The job is to hold a video transmitter, 14 mm long, 20 mm wide and 3 mm thick, under the tail of a racing drone's top plate.

Datum: midway between two rear posts, at the top plate's underside; x aft, z up.
- Posts: 5 mm across at y = ±17. Sleeves 8.2 mm across surround them up to z = -2; above that they are bare. The sleeves grip by friction and are pushed down to their height at assembly.
- A circuit board ends at x = -4.5 and needs the full height ahead of that line.
- Two struts of the antenna's seat pass below, with their tops at z = -6.5 as far out as y = ±11.95 and as far aft as x = 13.4; beyond that they stand up to z = -2. Up to x = 7 they leave a channel 16 mm wide between them, and from x = 13.4 to the antenna's socket a gap of 8.4 mm.
- The transmitter runs hot: it needs air and room for leads at both ends, and is held by a 2.5 mm cable tie.
- No extra screws.
- 300 a year.

The 2 mm of bare post decides the fixing. Two eyes 2 mm thick fill the gap between sleeves and top plate, so they are trapped without screws. A printed eye may be a little thicker or thinner, so the sleeves are pushed down only until the eyes are flush with the posts' tops. Their 5.4 mm bores slide on as printed. PA12 suits the thin walls, and 300 a year would not repay a mould.

The cradle hangs 6 mm below the plate and starts at x = -4, 0.5 mm behind the board. Its 1.2 mm walls leave the transmitter 0.5 mm of play in length and in width. Above the 3 mm transmitter 1.8 mm stay free for leads and the tie.

Both ends and about half of the floor are open, over a width of 15 mm, for air and leads. Only about 2 mm lie between the transmitter and the board's line ahead, and as much to the struts behind, so a straight plug must not stand out further than that. Leads turn down at the front; at the rear they pass between the struts or over them. The openings in the floor leave only a 5 mm wide bar between the two sides, which also takes the tie. A keel of 2.2 mm under the bar makes it 3.4 mm deep and fits in the channel between the struts.

The model, in FreeCAD:

```python
"""Transmitter mount. The origin is 6 mm below the brief's datum, at the underside of the cradle's floor; x aft, z up."""

import math

import FreeCAD as App
import Part
from FreeCAD import Vector

EDGE_BREAK = 0.3  # on the rims of the eyes' bores
POST_X, POST_Y = 22.5, 17
POST_D = 5
REAR_SLEEVE_D = 8.2
MOUNT_BLEND_R = 1
TRANSMITTER, TRANSMITTER_PLAY = (14, 20), 0.5  # 14 x 20 x 3 video transmitter
CRADLE_FRONT = 18.5  # from the drone's middle, like POST_X; 0.5 behind the circuit board
CRADLE_H, CRADLE_WALL, CRADLE_CORNER_R = 6, 1.2, 2  # leaves 1.8 above the transmitter for plug, leads and tie
CRADLE_MOUTH, CRADLE_BAR, CRADLE_KEEL = 15, 5, 2.2  # both ends are open for leads and air; a 2.5 mm tie straps the transmitter to the bar
EYE_H, EYE_WEB, EYE_BORE = 2, 5, POST_D + 0.4  # the eyes slide on as printed
CRADLE_L, CRADLE_W = (size + TRANSMITTER_PLAY + 2 * CRADLE_WALL for size in TRANSMITTER)
CRADLE_X = CRADLE_FRONT + CRADLE_L / 2 - POST_X


def flipped(point):
    return (point[0], -point[1])


def both(point):
    return [point, flipped(point)]


def bore_edges(part, bore):
    return [e for e in part.Edges if isinstance(e.Curve, Part.Circle) and abs(e.Curve.Radius - bore / 2) < 1e-3]


def centred_box(length, width, height, x=0, z=0):
    return Part.makeBox(length, width, height, Vector(x - length / 2, -width / 2, z))


def rounded_box(length, width, height, radius, x=0):
    box = centred_box(length, width, height, x)
    return box.makeFillet(radius, [e for e in box.Edges if e.BoundBox.ZLength > height / 2])


eyes = both((0, POST_Y))
eye_z = CRADLE_H - EYE_H
mount = centred_box(EYE_WEB, 2 * POST_Y, EYE_H, z=eye_z)
mount = mount.multiFuse(
    [Part.makeCylinder(REAR_SLEEVE_D / 2, EYE_H, Vector(x, y, eye_z)) for x, y in eyes]
    + [rounded_box(CRADLE_L, CRADLE_W, CRADLE_H, CRADLE_CORNER_R, CRADLE_X)]
).removeSplitter()

mount = mount.cut(
    centred_box(CRADLE_L - 2 * CRADLE_WALL, CRADLE_W - 2 * CRADLE_WALL, CRADLE_H, CRADLE_X, CRADLE_WALL)
)
for side in (-1, 1):
    mouth_x = CRADLE_X + side * (CRADLE_L + CRADLE_BAR) / 2
    mount = mount.cut(rounded_box(CRADLE_L, CRADLE_MOUTH, CRADLE_H, MOUNT_BLEND_R, mouth_x))

keel_x = CRADLE_X - CRADLE_BAR / 2
keel_top = CRADLE_MOUTH / 2
keel_bottom = keel_top - CRADLE_KEEL / math.tan(math.radians(60))
keel = Part.Face(Part.makePolygon([
    Vector(keel_x, -keel_top, 0),
    Vector(keel_x, -keel_bottom, -CRADLE_KEEL),
    Vector(keel_x, keel_bottom, -CRADLE_KEEL),
    Vector(keel_x, keel_top, 0),
    Vector(keel_x, -keel_top, 0),
])).extrude(Vector(CRADLE_BAR, 0, 0))
mount = mount.fuse(keel).removeSplitter()

for x, y in eyes:
    mount = mount.cut(Part.makeCylinder(EYE_BORE / 2, EYE_H + 2, Vector(x, y, eye_z - 1)))
mount = mount.makeChamfer(EDGE_BREAK, bore_edges(mount, EYE_BORE))

result = mount
Part.show(result)
```
